A drone's 6 kg battery slides down beside a frame beam onto its connector. This part must catch it by itself when it is seated, and let go when pushed with a thumb.

Datum: the beam's inner face, at the middle of its height. Distances run toward the battery and up.

- The beam is 60 mm high and 30 mm thick. Two M5 bolts pass through it, 20 mm above and 20 mm below the datum.
- The battery has a lug 24 mm wide along the beam. Its flat top is 97 mm up, its end stands 4 mm from the datum face, and its underside is sloped.
- The battery's side is 19 mm from the datum face, and its top is 125 mm up.
- Hold against an upward pull equal to the battery's weight, 60 N.
- Several battery changes an hour; rain, dust and spray.
- One per drone, 20,000 a year.

Catching and releasing by hand calls for a spring with a hook, and one moulding in PA6-GF30 can be both. A flat arm, 3 mm thick and 24 mm wide, is bolted to the beam and stands free above it for about 68 mm.

The barb overlaps the lug by 4 mm, with 1 mm of clearance above it. The M5 bolts have play in the 5.5 mm holes of both latch and beam, so the latch can sit almost 0.5 mm low; with a clearance of 0.3 mm, the barb would then rest against the lug's end and not catch. Bending the arm back by 4 mm strains it by 1.5 x 3 x 4 / 68² = 0.4 %, and takes roughly 12 N at the hook. A 60 N pull on the barb tips the arm back by about 2 mm, so half of the bite remains.

Above the barb a long slope lets the descending lug push the arm aside. The top leans away from the battery as a thumb tab.

The mould parts in the middle of the width, so the hook needs no slide. Pockets from both sides core the barb to a 2 mm web. The bolt holes run across the draw and are drilled.

The model, in CadQuery:

```python
"""Battery latch."""

import cadquery as cq

DRAFT = 1  # degrees, on mouldings
CLEAR = {3: 3.4, 4: 4.5, 5: 5.5, 6: 6.6}  # ISO 273 medium
BEAM_H = 60
BEAM_TOP = 623
GUIDE_BOLT = 20
CATCH_W = 24
CATCH_T = 3
CATCH_Z = 690
CATCH_BITE = 4
CATCH_ROOT = 29
SIDES = (1, -1)


def catch_moulding():
    """x = 0 lies on the beam's inner face, y is up from the beam's middle."""
    hook, barb = CATCH_Z + 1 - (BEAM_TOP - BEAM_H / 2), CATCH_T + 1 + CATCH_BITE  # clears the lug by 1 mm, as the bolts' play can lower the latch by 0.5
    outline = [
        (0, -CATCH_ROOT),
        (CATCH_T, -CATCH_ROOT),
        (CATCH_T, hook),
        (barb, hook),
        (barb, hook + 2),
        (CATCH_T, hook + 14),
        (CATCH_T, hook + 28),
        (-3, hook + 44),
        (-6, hook + 42.5),
        (0, hook + 27.5),
    ]
    profile = cq.Sketch().polygon([*outline, outline[0]]).vertices().fillet(0.8)
    half = cq.Workplane("XY").placeSketch(profile).extrude(CATCH_W / 2, taper=0.6)
    pocket = (
        cq.Workplane("XY")
        .polyline([(2, hook + 2.5), (barb - 2.5, hook + 2.5), (2, hook + 11)])
        .close()
        .extrude(CATCH_W / 2 - 1, taper=DRAFT)
        .mirror("XY")
        .translate((0, 0, CATCH_W / 2))
    )
    return half.cut(pocket).mirror("XY", union=True)


def catch_holes():
    return (
        cq.Workplane("YZ")
        .pushPoints([(side * GUIDE_BOLT, 0) for side in SIDES])
        .circle(CLEAR[5] / 2)
        .extrude(2 * CATCH_T, both=True)
    )


def make_battery_latch():
    return catch_moulding().cut(catch_holes())


result = make_battery_latch()
```
